Please design the piston of a small double-acting air cylinder that tilts a robot's tool. It runs in a 50 mm bore at 4.9 bar, 120 a year.

- **Travel:** 56.5 mm, within 70.5 mm between the end faces. Outside stops end the travel, so leave 1 mm at each end.
- **Rod:** 14 mm, from below, with an M6 thread in its end. An M6 cap screw from above, with an 11 mm sealing washer, holds the piston. Its head has its own recess in the cylinder.
- **Seal:** one O-ring 45 × 2.5.
- **Sensing:** a reed switch sits outside the barrel on the −y side, a little toward +x, and needs a magnet 8 × 4 in the piston's upper face.

Air pushes with 962 N down and 887 N up. A roller and a bush outside the piston take the rod's side load.

The room sets the thickness: 70.5 − 56.5 − 2 × 1 = 12 mm. That is enough for one O-ring groove in the middle, so I turn the piston from 6061-T6 bar and anodise it.

The outside is 49.9 mm, which leaves 0.05 mm all round. There is no guide ring, since the rod's side load is taken elsewhere. The groove's floor is 45.8 mm, so the ring has 2.1 mm of height for its 2.5 mm cord and is squeezed by 16 %. The groove is 3.15 mm wide to let it spread.

From below, a 14 mm seat 3 mm deep centres the piston on the rod. The screw passes a 6.6 mm hole and clamps the remaining 9 mm.

The magnet's flat pocket is milled at x = 4, y = −16. It clears the sealing washer, and its floor stays 0.4 mm above the groove.

The model, in CadQuery:

```python
"""Piston."""

import cadquery as cq

CLEAR = {3: 3.4, 4: 4.5, 5: 5.5, 6: 6.6, 8: 9, 10: 11, 12: 13.5, 14: 16}
BORE = 50
ROD_D = 14
PISTON_T = 12
PISTON_SEAT = 3
PISTON_GROOVE = (45.8, 3.15)
MAGNET, MAGNET_AT = (8, 4), (4, -16)


def turned(profile):
    """A body of revolution about z, from (diameter, z) corners."""
    return (
        cq.Workplane("XZ")
        .polyline([(d / 2, z) for d, z in profile])
        .close()
        .revolve(360, (0, 0, 0), (0, 1, 0))
    )


def groove_profile(outer, groove, z):
    floor, width = groove
    return [(outer, z - width / 2), (floor, z - width / 2), (floor, z + width / 2), (outer, z + width / 2)]


PISTON_D = BORE - 0.1
PISTON = [(CLEAR[6], PISTON_SEAT), (ROD_D, PISTON_SEAT), (ROD_D, 0), (PISTON_D - 1, 0), (PISTON_D, 0.5), *groove_profile(PISTON_D, PISTON_GROOVE, PISTON_T / 2),
          (PISTON_D, PISTON_T - 0.5), (PISTON_D - 1, PISTON_T), (CLEAR[6], PISTON_T)]

piston = (
    turned(PISTON)
    .faces(">Z")
    .workplane(origin=(0, 0, PISTON_T))
    .pushPoints([MAGNET_AT])
    .hole(MAGNET[0] + 0.1, MAGNET[1])
)

result = piston
```
